- Passes the drive between two equal spur gears in a robot's wrist.
- Both neighbours: module 2, 29 teeth, 20° pressure angle, 58 mm from this part's axis on opposite sides. Their teeth lie at z = 96 to 110 mm, measured outward from the wrist's middle plane.
- Turns on a 6202 bearing (15 × 35 × 11 mm) on a fixed pin, at z = 95.5 to 106.5. The bearing has to stay in place both ways.
- Fixed flanges lie below it up to z = 92; a cover closes the room at z = 115.
- Up to 1,995 rpm in grease, both directions. Peak torque passed on: 21.5 N m.
- Little backlash, as it shows at the tool.
- Yearly need: 3,000.

Equal speed and a 58 mm centre distance give module 2 and 29 teeth, 62 mm over the tips. The tooth force is 21.5 N m / 29 mm = 0.74 kN. On 14 mm of shared face that is about 74 MPa at the root. An idler's teeth bend both ways every turn, so the low stress is welcome, and 16MnCr5 is case-hardened against wear.

The two tooth forces add up on the bearing to 1.5 kN. Its outer ring turns with the load standing still, so it is pressed into a 34.99 mm seat. A 2 mm lip of 31 mm bore holds it on one side and a snap ring in a 36 mm groove on the other.

The lip makes the gear start at z = 93.5, 1.5 mm above the flanges. At the groove 8.5 mm of rim remains under the teeth. The flanks are hobbed with 0.04 mm off each tooth, then lapped with their mates.

CAD program (CadQuery, mm):

```python
"""Idler gear."""

import math
import cadquery as cq

BEARING_FIT = 0.01
BACKLASH = 0.02
PRESSURE_ANGLE = 20


def polar(radius, angle):
    return radius * math.cos(math.radians(angle)), radius * math.sin(math.radians(angle))


def evenly(count, first=0):
    return [first + k * 360 / count for k in range(count)]


def flank(module, count, backlash, dedendum, points, past=0):
    """Radius and half the angle of an involute tooth, from root to tip."""
    pitch, angle = module * count / 2, math.radians(PRESSURE_ANGLE)
    base, root, tip = pitch * math.cos(angle), pitch - dedendum * module, pitch + module + past
    involute = lambda a: math.tan(a) - a
    half = (math.pi * module / 2 - backlash) / 2 / pitch + involute(angle)
    low = max(base, root)
    radii = [root] * (root < base) + [low + (tip - low) * (k / points) ** 1.3 for k in range(points + 1)]
    return [(r, math.degrees(half - involute(math.acos(min(base / r, 1))))) for r in radii]


def toothed(module, count):
    """Corners round all the teeth, a little past their tips; one stands on +x."""
    side = flank(module, count, BACKLASH * module, 1.25, 4, 0.2)
    tooth = [(r, -a) for r, a in side] + side[::-1]
    return [polar(r, middle + a) for middle in evenly(count) for r, a in tooth]


BEARINGS = {"6202": (15, 35, 11)}  # ISO 15: bore, outside, width
CIRCLIPS = {35: (36, 1.5, -2.3)}  # snap rings SB for bores, which reach inward: groove, thickness, width

MODULE, COUNT = 2, 29
SPUR_Z0, SPUR_Z1 = 96, 110
EDGE = 0.5

IDLER_BEARING = SPUR_Z0 - 0.5
IDLER_LIP, IDLER_SEAT, IDLER_RING_AT = 2, BEARINGS["6202"][1] - BEARING_FIT, IDLER_BEARING + BEARINGS["6202"][2]
IDLER_Z0 = IDLER_BEARING - IDLER_LIP

tip_r = MODULE * (COUNT + 2) / 2
lip_r = 31 / 2
seat_r = IDLER_SEAT / 2
groove_r = CIRCLIPS[35][0] / 2
groove_end = IDLER_RING_AT + CIRCLIPS[35][1] + 0.1

# Outside and bore as corners (radius, z)
outside = [
    (tip_r - EDGE, IDLER_Z0),
    (tip_r, IDLER_Z0 + EDGE),
    (tip_r, SPUR_Z1 - EDGE),
    (tip_r - EDGE, SPUR_Z1),
]
bore = [
    (lip_r + EDGE, IDLER_Z0),
    (lip_r, IDLER_Z0 + EDGE),
    (lip_r, IDLER_BEARING - EDGE),
    (lip_r + EDGE, IDLER_BEARING),
    (seat_r, IDLER_BEARING),
    (seat_r, IDLER_RING_AT),
    (groove_r, IDLER_RING_AT),
    (groove_r, groove_end),
    (seat_r, groove_end),
    (seat_r, SPUR_Z1 - EDGE),
    (seat_r + EDGE, SPUR_Z1),
]

blank = cq.Workplane("XZ").polyline(outside + bore[::-1]).close().revolve(360, (0, 0, 0), (0, 1, 0))

teeth = (
    cq.Workplane("XY", origin=(0, 0, IDLER_Z0 - 1))
    .polyline(toothed(MODULE, COUNT))
    .close()
    .extrude(SPUR_Z1 - IDLER_Z0 + 2)
)

result = blank.intersect(teeth)
```
